Between a hanging battery pack and the metal strap below it there is a gap of 4.05 mm, and this part must fill it so that the pack can't rattle. The strap is 25 mm wide and 73 mm long inside. The pack's face is 72 mm long, but its ends are rounded and only the middle 57.6 mm is flat. Packs vary in height by up to 1 mm either way. Each weighs 290 g, and knocks press it down with up to 28 N. The pad should stay with the strap when a pack is changed. Dry use, 600 a year.

A gap that varies by 1 mm either way needs something soft and clearly thicker than the gap. Foam sheet of 6 mm is squeezed by 1.95 mm at the nominal height, and by 0.95 to 2.95 mm over the packs' spread, so it always presses.

The pad is 56 mm long, to lie wholly on the pack's flat, and 24 mm wide, which keeps it 0.5 mm inside the strap's edges. A 28 N knock then adds 28 / (24 × 56) = 0.02 MPa. Whether the foam keeps its spring over the years is to be tested.

It is cut flat from sheet, with 2 mm corners that are less likely to peel, and glued to the strap.

CAD program (OpenSCAD, mm):

```openscad
// Battery pad.

$fn = 96;

STRAP_W = 25;
FOAM_PAD_L = 56;
FOAM_PAD_T = 6;
CORNER_R = 2;

module pad() {
    linear_extrude(FOAM_PAD_T)
        offset(r = CORNER_R)
            square([STRAP_W - 1 - 2 * CORNER_R, FOAM_PAD_L - 2 * CORNER_R], center = true);
}

pad();
```
